Front cover of the drive frame in a clear toy hand; it also carries the intermediate gear and the circuit board. Axes: z from the wrist end, x to the thumb, palm toward −y. The rear half ends at y 0.

Rear half: pegs 1.6 by 1.5 long at (±14.8, 49), and holes for ST2.2 screws at (±15.8, 40).

Shared with it: motor 23.8 across, z 24.5 to 51.4, with a terminal block 14 by 4 under it at y −7; a collar on the motor, 22 across to z 54.9, with a spigot 6 across to z 56.4; journals 7 across at x ±10.8, z 73; rods 3.2 by 3 crossing z 87 at x −17.2, −4.0 and 20, tilted −10°, 1° and 0°.

Gear: 19.2 long, on a 2 × 24 pin at y −10.8, z 63.9, knurled at one end; its wheel is 16.8 across and 3 wide at x 0. Pin load 16 N.

Board: 1.6 thick, from x 14.7, rear edge at y −4.5, z 54 to 88.

Ribs of the palm press at x ±10.8, y −6.5, z 77 to 82. 50,000 yearly.

Two lugs at x ±10.8 do most of the work. They close the camshaft's seats, and their noses reach forward to y −14.5 to hold the gear's pin. The pin's holes are 1.98, so the knurled end presses in. Even if one lug took all 16 N, 16 / (1.8 × 2) is 4.4 MPa. These holes run across the draw and need a side core; it is worth that to have both in line.

The rest draws along y, in clear ABS. A half cradle with 1.4 walls covers the motor and opens below for its terminals. The wheel's lowest teeth dip under the cradle's top at z 56.5, so a slot 4.4 wide is cut there.

Above the pin the lugs step back to y −6.5, flat from z 77 to 82, where the palm's ribs hold them. A bar at z 87 closes the rods' slots.

Two small ribs locate the board's rear edge, 3 mm deep in slots of 1.8, and a third carries its lower end. The slots leave the board 0.2 of play, so hot melt holds it in them. Ears at the screws are 2.2 thick.

CAD program (build123d, mm):

```python
"""Bracket. The front half, with the idler's cross pin pressed into its lugs, and the slots for the board."""

import math
from build123d import *

def sin(a):
    return math.sin(math.radians(a))


def cos(a):
    return math.cos(math.radians(a))


def tan(a):
    return math.tan(math.radians(a))


PALM, BACK = 1, -1
BOTH = (1, -1)
DRAFT = 0.6
LEAD_IN = 0.3
SCREW_HOLE = 2.4
TUBE = 7.2
PIN_SNUG = 1.98
LIFTED, STRUCK = 5, 25
KNUCKLE_Y = 8
KNUCKLES = {"little": (-38.5, 96, -13, LIFTED), "ring": (-20.5, 106, -10, STRUCK), "middle": (-3.5, 114, 1, STRUCK), "index": (20, 114, 0, LIFTED)}
HEEL_KNOB = 3
BOX_FLOOR = -7
ROD = (3.2, 3)
ROD_PLAY = 0.15
CRANK_PEG = 1.6
MODULE = 0.6
WORM_PITCH_D = 6
WHEEL_TEETH = 26
PINION_TEETH = 10
GEAR_TEETH = 37
FACE = 3
CAM_Z = 73
IDLER_Y = -(WORM_PITCH_D + MODULE * WHEEL_TEETH) / 2
SPUR_CENTRES = MODULE * (PINION_TEETH + GEAR_TEETH) / 2
IDLER_Z = CAM_Z - math.sqrt(SPUR_CENTRES**2 - IDLER_Y**2)
JOURNAL_FIT = 7.15
CAM_BASE = 10
MOTOR_D = 23.8
MOTOR_LENGTH = 26.9
MOTOR_Z = 24.5
MOTOR_TAIL, MOTOR_BLOCK, MOTOR_TAGS = (10, 2), (14, 4), [(-5, -7), (5, -7)]
MOTOR_TOP = MOTOR_Z + MOTOR_LENGTH
MOTOR_COLLAR = (22, 3.5, 6)
FRAME_WALL, LUG_X, LUG = 1.4, 10.8, 2
LUG_EDGE = 6.5
LUG_PAD = (77, 82)
FRAME_SCREWS = [(-15.8, 40), (15.8, 40)]  # beside the motor, not in front of it
FRAME_PEGS = [(-14.8, 49), (14.8, 49)]
EAR = 2.2
GUIDE_Z, GUIDE_SPAN, GUIDE = 87, (-21, 24), (2.4, 3.5)
BOARD, BOARD_AT = (34, 14, 1.6), (14.7, -4.5, 54)


def station(x, z, splay, *_):
    """Frame of a knuckle: X along its pin, Z along the digit."""
    return Pos(x, 0, z) * Rot(0, splay, 0)


MID_LEAN = (LIFTED + STRUCK) / 2


def rod_top(lean):
    return -KNUCKLE_Y * sin(lean - MID_LEAN) - HEEL_KNOB / 2


def rod_length(name):
    """From the head's face to the middle of the round foot."""
    _, z, splay, _ = KNUCKLES[name]
    return rod_top(STRUCK) + (z - CAM_Z - CAM_BASE / 2 - ROD[1] / 2) / cos(splay)


def peg(start, end, d, d_end=None):
    """A round pin or cone between two points."""
    way = Vector(end) - Vector(start)
    if d_end is None:
        return Solid.make_cylinder(d / 2, way.length, Plane(start, z_dir=way))
    return Solid.make_cone(d / 2, d_end / 2, way.length, Plane(start, z_dir=way))


def post(x, z, d, top, root):
    """A round boss along Y, d across at its top, with draft."""
    return peg((x, top, z), (x, root, z), d, d + 2 * abs(root - top) * tan(DRAFT))


def lead_in(mouth, inward, d):
    """The chamfer at the mouth of a bore."""
    return peg(mouth, Vector(mouth) + Vector(inward) * (LEAD_IN + 0.1), d + 2 * LEAD_IN, d - 0.2)


def rib(x, z, width, height, top, root):
    """A rib along Y, width by height at its top, with draft."""
    depth = abs(root - top)
    grow = depth * tan(DRAFT) * (1 if root > top else -1)
    width, height = (width, height) if root > top else (width - 2 * grow, height - 2 * grow)
    return Solid.make_wedge(width, depth, height, -grow, -grow, width + grow, height + grow, Plane((x - width / 2, min(top, root), z - height / 2)))


def block(xs, ys, zs):
    return Solid.make_box(*(abs(b - a) for a, b in (xs, ys, zs)), Plane((min(xs), min(ys), min(zs))))


def rod_way(name):
    """A rod's slot, flared where the two halves of a guide meet."""
    w, d = (size / 2 + ROD_PLAY for size in ROD)
    edge = [(w, -d), (w, -2 * LEAD_IN), (w + LEAD_IN, 0), (w, 2 * LEAD_IN), (w, d)]
    with BuildPart() as slot:
        with BuildSketch(Plane.XY.offset(BOX_FLOOR + 1)):
            Polygon(*edge, *[(-x, -y) for x, y in edge], align=None)
        extrude(amount=-rod_length(name) - BOX_FLOOR - 4)
    return station(*KNUCKLES[name]) * slot.part


def drilling(plane, at, d, start, end):
    return peg(plane.from_local_coords((*at, start)), plane.from_local_coords((*at, end)), d)


FRAME_Z = (MOTOR_Z - 0.25 - FRAME_WALL, MOTOR_TOP + MOTOR_COLLAR[1] + 0.25 + FRAME_WALL)
FRAME_R = MOTOR_D / 2 + 0.1 + FRAME_WALL


def frame_seats(side):
    """Room for motor, camshaft and rods in one half of the frame."""
    low, high = FRAME_Z[0] + FRAME_WALL, FRAME_Z[1] - FRAME_WALL
    room = peg((0, 0, low - 1), (0, 0, high + 1), MOTOR_D + 0.2) & rib(0, (low + high) / 2, 30, high - low - 0.25, -side * 13, side * 1)
    tail = peg((0, 0, low - 3), (0, 0, low + 1), MOTOR_TAIL[0] + 0.2) if side == BACK else rib(0, low, MOTOR_BLOCK[0] + 0.2, 5, MOTOR_TAGS[0][1] - MOTOR_BLOCK[1] / 2 - 0.2, 1)
    journals = peg((-LUG_X - 2, 0, CAM_Z), (LUG_X + 2, 0, CAM_Z), JOURNAL_FIT)
    return [room, tail, peg((0, 0, high - 1), (0, 0, high + 3), MOTOR_COLLAR[2] + 0.2), journals, *(rod_way(name) for name in ("ring", "middle", "index"))]


def frame_half(side, lug_outline):
    """Cradle for the motor, two lugs for the shafts, and the bar that guides three rods."""
    low, high = FRAME_Z
    with BuildPart() as half:
        add(peg((0, 0, low), (0, 0, high), 2 * FRAME_R) & rib(0, (low + high) / 2, 40, high - low - 1.5, -side * 15, 0))
        add([rib(0, z, 2 * LUG_X + LUG - 0.6, FRAME_WALL, -side * (FRAME_R + 0.3), 0) for z in (low + FRAME_WALL / 2, high - FRAME_WALL / 2)])
        with BuildSketch(Plane.YZ) as lug:
            Polygon((0, low + 0.7), (-side * 12.5, low + 0.9), *lug_outline, (-side * (GUIDE[1] - 0.3), GUIDE_Z), (0, GUIDE_Z + 0.2), align=None)
            fillet([v for v in lug.vertices() if high < v.Y < CAM_Z - 1], 4)
        plate = extrude(lug.sketch, amount=15, both=True, mode=Mode.PRIVATE)
        add([plate & rib(u * LUG_X, 55, LUG - 0.3, 70, -side * 15, 0) for u in BOTH])
        add([rib(u * (FRAME_R + 1), (low + high) / 2 + 4, 4.4, high - low - 10, -side * 1.6, 0) for u in BOTH])
        add(rib(sum(GUIDE_SPAN) / 2, GUIDE_Z, GUIDE_SPAN[1] - GUIDE_SPAN[0], GUIDE[0], -side * GUIDE[1], 0))
    return half.part


def idler_pin_way():
    face = -LUG_X - LUG / 2
    return peg((face, IDLER_Y, IDLER_Z), (LUG_X + 2, IDLER_Y, IDLER_Z), PIN_SNUG) + lead_in((face - 0.05, IDLER_Y, IDLER_Z), (1, 0, 0), PIN_SNUG + 0.1)


x, y, z = BOARD_AT
with BuildPart() as bracket:
    add(frame_half(PALM, [(-12.5, FRAME_Z[1]), (IDLER_Y - 3.7, IDLER_Z - 3), (IDLER_Y - 3.7, IDLER_Z + 4), *((-LUG_EDGE, level_z) for level_z in LUG_PAD)]))
    add(rib(0, FRAME_Z[1] - 0.5, FACE + 1.4, 3, IDLER_Y + 4.8, -15), mode=Mode.SUBTRACT)  # room for the worm wheel
    add([post(*at, TUBE - 0.4, -EAR, 0) for at in FRAME_SCREWS])
    add([*(rib(x - 0.5, level_z, 7.6, 1.6, y - 3, 0) for level_z in (z - 0.8, z + 3.2)), rib(x + BOARD[2] / 2, GUIDE_Z, 5, 1.6, y - 3, 0)])
    add(block((x - 0.1, x + BOARD[2] + 0.1), (y, y - 5), (z, z + BOARD[0])), mode=Mode.SUBTRACT)
    add([drilling(Plane.XZ, at, SCREW_HOLE, 0, EAR) for at in FRAME_SCREWS] + [drilling(Plane.XZ, at, CRANK_PEG + 0.15, 0, 2) for at in FRAME_PEGS], mode=Mode.SUBTRACT)
    add([*frame_seats(PALM), idler_pin_way()], mode=Mode.SUBTRACT)

result = bracket.part
```
